A model-sized boat drives each propeller by a 4 mm stainless shaft. I need the tube that carries this shaft through the hull, keeps the lake out, and can be replaced without cutting glue.

Measure forward from the spot face, 21.5 mm across, on the bulkhead's wet side. The bulkhead is 4 mm thick there, with a 12.25 mm hole. In the spot face is a recess, 15.8 mm across and 1.15 mm deep, for a 12 x 1.5 O-ring. Inside, a pocket holds an M12 x 1 nut, 6 mm high, from 4 to 10 mm.

The tube carries two flanged bushes, 4 x 7 x 8 mm with flanges 8.8 x 1 mm, and a 4 x 9 x 3 lip seal at the wet end. A thrust washer bears on that end, 16.5 mm aft of the datum, with about 3 N. The inner end lies at 23.5 mm, and the last 11 mm must be 10 mm across for a support. We need 6,000 a year in fresh water.

The tube must screw in from the wet side and press the O-ring, so it needs a flange that also takes a spanner. I turn it from 18 mm hexagon brass bar and leave the hexagon as a 3 mm flange. Its corners measure 20.8 mm and fit the 21.5 mm spot face. Brass cuts freely and is nickel plated against the water.

Seated, the flange squeezes the 1.5 mm ring to 1.15 mm, or 23 %. Ahead of it a 12 mm shank takes the M12 x 1 thread, and the last 11.5 mm are 10 mm across for the support.

The bore is 7 mm for both bushes. At the wet end a 9 mm seat, 4.5 mm deep, takes the first bush's flange and the lip seal, and leaves 1.5 mm of wall. Bore and seat are cut in one chucking, so seal and bushes share an axis. The 40 mm length puts the bushes' middles 29.5 mm apart.

CAD program (CadQuery, mm):

```python
"""Stern tube, drawn with its wet end at z = 0 and z forward; the spot face, from which the brief measures, lies at z = 16.5.

The constants with an X are places along the boat, where the spot face lies at 99.5."""

import math

import cadquery as cq

TUBE_X, TUBE_D, TUBE_HEAD_D, TUBE_BORE, SEAL_SEAT = (83, 123), 10, 12, 7, (9, 4.5)
TUBE_SEAT_X = 99.5
TUBE_THREAD_X = (101.5, 111.5)
TUBE_HEX = 18
TUBE_FLANGE_T = 3

length, seat, thread_end = (x - TUBE_X[0] for x in (TUBE_X[1], TUBE_SEAT_X, TUBE_THREAD_X[1]))

tube = cq.Workplane("XY").circle(TUBE_HEAD_D / 2).extrude(thread_end).faces(">Z").edges().chamfer(0.6)
tube = tube.union(cq.Workplane("XY").circle(TUBE_D / 2).extrude(length))

# The flange that presses the O-ring, and by which the tube is screwed into its nut
flange = (
    cq.Workplane("XY")
    .workplane(offset=seat)
    .polygon(6, TUBE_HEX / math.cos(math.pi / 6))
    .extrude(-TUBE_FLANGE_T)
)

result = (
    tube.union(flange)
    .cut(cq.Workplane("XY").circle(TUBE_BORE / 2).extrude(length))
    .cut(cq.Workplane("XY").circle(SEAL_SEAT[0] / 2).extrude(SEAL_SEAT[1]))
    .faces("<Z or >Z")
    .edges()
    .chamfer(0.3)
)
```
